This closes the motor end of a small planetary drive in a rover's arm. It carries the motor's gearhead and clamps the fixed ring gear against the housing.

Datum: the ring gear's outer face; inward is toward the gears.
- The ring's flange is 41 mm across, with a recess 30 mm wide and 0.8 mm deep in its face. Six 2.4 mm holes on a 34.5 mm circle lead to M2 threads in the housing.
- The first planets begin 1.0 mm inward and sweep a circle 24.8 mm across.
- The gearhead's face must stand 2.5 mm outward, for its sun to line up with them. It is 30 mm across, with a 16 mm pilot 2 mm high and four M2.5 threads on a 23 mm circle.

The ring must not turn under 8.5 N m, and the gearhead reacts 0.5 N m. Gearhead and ring have to be concentric. Eight a year.

Concentricity comes first, so bore and spigot are turned on one piece. The 16 mm bore takes the gearhead's pilot. A 29.96 mm spigot, 0.7 mm high, fits the ring's recess.

The flange is 41 mm across and 2.5 mm thick, which puts the gearhead at its distance. The front then lies only 0.3 mm from the turning planets, so nothing may stand proud of it. The four M2.5 screws for the gearhead therefore enter from the gear side and are countersunk. This also sets the order: gearhead on to cap first, then both into the drive.

A spigot of 0.8 mm would be exactly as high as the recess is deep, and might bottom before the flange bears on the ring. At 0.7 mm it stays 0.1 mm short of the recess's floor, and the flange clamps alone.

Six M2 screws pass through cap and ring into the housing. The face between ring and housing also takes the gearhead's 0.5 N m, through the cap. To hold 9 N m at a friction of 0.15 and a radius of 17.25 mm, each must clamp with about 580 N. Their heads just clear the 30 mm gearhead.

It is turned from titanium grade 2, which keeps the cap light, then drilled and countersunk.

The model, in build123d:

```python
"""Planetary end cap. z points inward, toward the gears; the ring gear's outer face is at z = -2.5."""

from math import cos, radians, sin
from types import SimpleNamespace as Sizes
from build123d import *

FIT = 0.04
LEAD = 0.3
CLEAR = {1.6: 1.8, 2: 2.4, 2.5: 2.9, 3: 3.4, 4: 4.5, 5: 5.5}  # ISO 273 medium
GEARHEAD = Sizes(d=30, length=24, pilot=16, front_pcd=23, rear_pcd=26, shaft=4, flat=1.5, shoulder=3.5, tip=7.4, ratio=81.37)
PLANETARY = Sizes(module=0.4, sun=18, planet=21, ring=60, face=5, pin=3, pin_angle=15, first=-1.5, second=6.8, barrel=29, flange=41, pcd=34.5, hexagon=5,
                  backlash=0.01, play=0.03)  # backlash of each gear, and play of a planet on its pin
UP = Vector(0, 0, 1)
SIX = range(0, 360, 60)
FOUR = range(45, 360, 90)
CUT = Mode.SUBTRACT


def polar(r, angle, z=0.0):
    return Vector(r * cos(radians(angle)), r * sin(radians(angle)), z)


def around(pcd, angles, z):
    return [polar(pcd / 2, a, z) for a in angles]


def profile(*corners):
    """Half section of a turned piece through (diameter, z); a third number chamfers that corner."""
    spots, points = [Vector(c[0] / 2, c[1]) for c in corners], []
    for k, corner in enumerate(corners):
        sides = (spots[k - 1], spots[(k + 1) % len(spots)])
        points += [spots[k] + (s - spots[k]).normalized() * corner[2] for s in sides] if len(corner) > 2 else [spots[k]]
    return Plane.XZ * Face(Wire.make_polygon(points))


def mouths(points, way):
    """Places at the points, with z out of the face; no way means radially outward."""
    return [Plane(p, z_dir=way or Vector(p.X, p.Y)).location for p in map(Vector, points)]


def drill(points, way, d, depth):
    with Locations(*mouths(points, way)):
        Cylinder(d / 2, depth, align=(Align.CENTER, Align.CENTER, Align.MAX), mode=CUT)


def countersink(points, way, m, depth):
    drill(points, way, CLEAR[m], depth)
    with Locations(*mouths(points, way)):
        Cone(m / 2, 1.12 * m, 0.62 * m, align=(Align.CENTER, Align.CENTER, Align.MAX), mode=CUT)


d = PLANETARY.flange
spigot = 30
back = -5
seat = -2.5
front = -1.8  # 0.1 short of the recess's floor, so that the flange alone clamps the ring
pcd = PLANETARY.pcd
angles = SIX
m = 2

with BuildPart() as p:
    revolve(profile((GEARHEAD.pilot, back, LEAD), (d, back, 0.5), (d, seat), (spigot - FIT, seat), (spigot - FIT, front, LEAD), (GEARHEAD.pilot, front)), Axis.Z)
    drill(around(pcd, angles, front), UP, CLEAR[m], front - back)
    countersink(around(GEARHEAD.front_pcd, FOUR, front), UP, 2.5, front - back)

result = p.part
```
